Job: keep a small temperature element dry inside a gas pipe while letting heat pass quickly between it and the stream. Each flowmeter has two, so 4,000 a year.

- Held in a socket 4.1 mm across and 5 mm deep in a 316L plug, and welded gas-tight at the socket's mouth.
- At least 18 mm must stand out in the stream.
- Inside, at the closed end, sits a copper sleeve 2.9 mm across and 10 mm long, with a 118° point. It goes in from the open end, followed by the element's leads.
- Outside pressure 24 bar at proof.
- Side drag of 12.9 kPa on the exposed part.
- Dry air, nitrogen, argon and CO2, -40 to 220 °C.

A capped tube would put a weld at the tip, out in the gas. Drilling from solid ground bar leaves a tip with no seam, so the only joint is at the plug. The steel is 316L, to weld to the plug.

It is 4 mm across and 25 long, so 20 mm stands clear of the 5 mm socket. The 3 mm bore gives the sleeve 0.05 mm all round for cement, and leaves a 0.5 mm wall for heat to cross. That wall is ample: at 24 bar the hoop stress is 2.4 × 2 / 0.5 = 9.6 MPa. Drag is 12.9 kPa × 1.2 × 80 mm² = 1.2 N, or about 3 MPa at the root.

The bore is 23 mm deep, and its drill point matches the sleeve's, so the sleeve beds on the floor. About 1.1 mm of steel remains at the centre. The mouth opens to 3.4 mm to lead the sleeve in. The tip's edge is rounded to 1.5 mm.

The model, in OpenSCAD:

```openscad
// Sheath.

$fn = 96;

SHEATH_D = 4;
SHEATH_BORE = 3;
SHEATH_L = 25;
SHEATH_DEPTH = 23;
SHEATH_MOUTH = 3.4;
SHEATH_ROUND = 1.5;

function lean(length, angle) = length * tan(angle);

// Length of a 118 degree drill's point.
function point(d) = lean(d / 2, 31);

// Points of an arc about c, from angle a to angle b.
function arc(c, r, a, b, steps = $fn / 4) =
    [for (i = [0:steps]) let (t = a + (b - a) * i / steps) c + r * [cos(t), sin(t)]];

module sheath() {
    rotate_extrude()
        polygon(concat(
            [[SHEATH_D / 2, 0]],
            arc([SHEATH_D / 2 - SHEATH_ROUND, SHEATH_ROUND - SHEATH_L], SHEATH_ROUND, 0, -90),
            [
                [0, -SHEATH_L],
                [0, -SHEATH_DEPTH - point(SHEATH_BORE)],
                [SHEATH_BORE / 2, -SHEATH_DEPTH],
                [SHEATH_BORE / 2, (SHEATH_BORE - SHEATH_MOUTH) / 2],
                [SHEATH_MOUTH / 2, 0]
            ]
        ));
}

sheath();
```
